A vacuum cleaner is lifted by one hand at the top of its plastic cover, full of water. Design the handle.

- The datum is the cover's seat plane, which rises 3° to the rear; lengths run front to rear from its middle.
- Seats: two pads, 47 mm wide, from 51 to 66 mm in front of and behind the middle. Between them the cover dips 7.8 mm.
- Each pad has a hole for a vertical 4.2 × 16 mm screw, 57.5 mm from the middle. Heads are 8 mm across; they go in from above.
- Load: 150 N upward, spread over a palm.
- A hand needs 30 mm below the grip and 80 mm along it.
- It may stand at most 45 mm above the seat plane.
- Wet hands, garage temperatures.
- Quantity: 100,000 a year.

The handle is an arch 132 mm long and 38 mm high, moulded in PP. Solid, it would sink and cool slowly, so it is a 2.5 mm shell, open below, with three ribs along it.

The hand opening is 26.5 mm high. With the 7.8 mm dip in the cover, fingers get 34.3 mm, and the opening is 94 mm long just below its rounded top corners. The grip is crowned and about 37 mm wide. Seven grooves, 0.8 mm deep, help wet hands. In a lift, though, the fingers bear on the open underside, on two 2.5 mm walls and three 1.9 mm ribs, whose edges would bite under 150 N if they were square. So the walls' lower edges are rounded by 1 mm and the ribs' by 0.5 mm; the ribs thin to 1.2 mm at the front foot, where larger rounds would meet.

Over an 85 mm palm, 150 N bends the grip with at most 75 N × 36 mm = 2.7 N·m. That is roughly 13 MPa at the lower edges, under half of PP's yield.

A round column in each leg carries its screw. The head drops through a 9.5 mm hole onto a 3 mm floor, so 75 N a side goes straight into the cover. The columns stand vertical while the feet follow the 3° slope, so the mould opens in one direction. The grooves are cut vertically too, with 3° of draft on each wall. Cut square to the sloping feet, the rear wall of each would overhang by 3°, which is 0.04 mm at the crown and 0.09 mm at the sides.

The part in CadQuery (millimetres):

```python
"""Handle, from the middle of the cover's seat plane; y runs to the rear and z is vertical, 3° off square to that plane."""

from math import cos, radians, sin, tan
import cadquery as cq

WALL = 2.5
THIN = 2
RIB = 1.2
DRAFT, LEAST = 1, 0.6  # degrees on walls, and on ribs and in bores
BIG_CLEAR = 4.5
TILT = 3
HANDLE_L = 132
HANDLE_H = 38
HANDLE_LEAN = 24
FOOT_W, GRIP_W, GRIP_CROWN, ARCH_L, ARCH_H, GROOVES, GROOVE_PITCH = 47, 34, 7, 112, 26.5, 7, 12
HANDLE_PITCH, HEAD_HOLE, HANDLE_RIB_PITCH = 115, 9.5, 10
WALL_ROUND, RIB_ROUND = 1, 0.5  # on the lower edges, where the fingers bear
GROOVE_DRAFT = 3  # degrees
HANDLE_SEATS = [(0, y, y * tan(radians(TILT)) + 3) for y in (-HANDLE_PITCH / 2, HANDLE_PITCH / 2)]


def lean(height, angle=DRAFT):
    return height * tan(radians(angle))


def post(d, h, angle=DRAFT):
    """A drafted round, d across where it is placed, that widens over h."""
    return cq.Workplane(obj=cq.Solid.makeCone(d / 2, d / 2 + lean(h, angle), h))


def rib(length, h, tip=RIB, angle=LEAST):
    """A drafted rib along x, with its tip at z = 0 and its root at h."""
    root = tip + 2 * lean(h, angle)
    return (
        cq.Workplane("YZ")
        .polyline([(-tip / 2, 0), (tip / 2, 0), (root / 2, h), (-root / 2, h)])
        .close()
        .extrude(length / 2, both=True)
    )


def arch(x, width, height, angle, corner, below):
    """An arch that is width wide at z = 0; its legs lean by angle and run on below."""
    foot = width / 2 + lean(below, angle)
    top = width / 2 - lean(height, angle)
    reach = corner * tan(radians(45 - angle / 2))  # from the sharp corner to the ends of its arc
    side = top + reach * sin(radians(angle))
    shoulder = height - reach * cos(radians(angle))
    return (
        cq.Workplane("YZ", origin=(x, 0, 0))
        .moveTo(-foot, -below)
        .lineTo(foot, -below)
        .lineTo(side, shoulder)
        .tangentArcPoint((top - reach, height), relative=False)
        .lineTo(reach - top, height)
        .tangentArcPoint((-side, shoulder), relative=False)
        .close()
    )


def handle_body(inset):
    sections = [
        arch(x, HANDLE_L - 2.2 * (less + inset), HANDLE_H - less - inset, HANDLE_LEAN, 19 - less - inset, 2).val()
        for x, less in ((-FOOT_W / 2 - 1, GRIP_CROWN), (0, 0), (FOOT_W / 2 + 1, GRIP_CROWN))
    ]
    front = (
        cq.Workplane("XZ")
        .polyline([
            (s * (w / 2 - inset), z)
            for s, w, z in ((-1, FOOT_W, 0), (1, FOOT_W, 0), (1, GRIP_W, HANDLE_H + 1), (-1, GRIP_W, HANDLE_H + 1))
        ])
        .close()
        .extrude(HANDLE_L, both=True)
    )
    body = cq.Workplane(obj=cq.Solid.makeLoft(sections)).intersect(front)
    return body.rotate((0, 0, 0), (1, 0, 0), TILT)


def hand_room():
    return (
        arch(0, ARCH_L, ARCH_H, HANDLE_LEAN, 10, 10)
        .extrude(HANDLE_L, both=True)
        .rotate((0, 0, 0), (1, 0, 0), TILT)
    )


# The straight lower edges above the fingers; their rounding runs on down the legs
GRIP_EDGES = cq.selectors.BoxSelector((-FOOT_W, -30, ARCH_H - 2), (FOOT_W, 30, ARCH_H + 2))

middle = (
    rib(HANDLE_L, HANDLE_H + 10)
    .rotate((0, 0, 0), (0, 0, 1), 90)
    .translate((0, 0, -5))
    .cut(hand_room())
    .edges(GRIP_EDGES)
    .fillet(RIB_ROUND)
)
ribs = (
    middle
    .union(middle.translate((-HANDLE_RIB_PITCH, 0, 0)))
    .union(middle.translate((HANDLE_RIB_PITCH, 0, 0)))
)
for x, y, z in HANDLE_SEATS:
    ribs = ribs.union(post(HEAD_HOLE + 3.5, HANDLE_H + 5).translate((x, y, z - 5)))
ribs = ribs.intersect(handle_body(WALL / 2))

# Each groove is leant back first, so that it stands vertical once the row is tilted
groove = rib(FOOT_W, 10, THIN, GROOVE_DRAFT).rotate((0, 0, 0), (1, 0, 0), -TILT)
grooves = groove
for k in range(1, GROOVES):
    grooves = grooves.union(groove.translate((0, k * GROOVE_PITCH, 0)))
grooves = (
    grooves
    .translate((0, (1 - GROOVES) * GROOVE_PITCH / 2, HANDLE_H - 5.5))
    .rotate((0, 0, 0), (1, 0, 0), TILT)
    .cut(handle_body(0.8))
)

shell = handle_body(0).cut(handle_body(WALL)).cut(hand_room()).edges(GRIP_EDGES).fillet(WALL_ROUND)
handle = shell.cut(grooves).union(ribs)
for seat in HANDLE_SEATS:
    handle = handle.cut(post(HEAD_HOLE, HANDLE_H, LEAST).translate(seat))
    handle = handle.cut(cq.Workplane("XY", origin=seat).circle(BIG_CLEAR / 2).extrude(-5))

result = handle
```
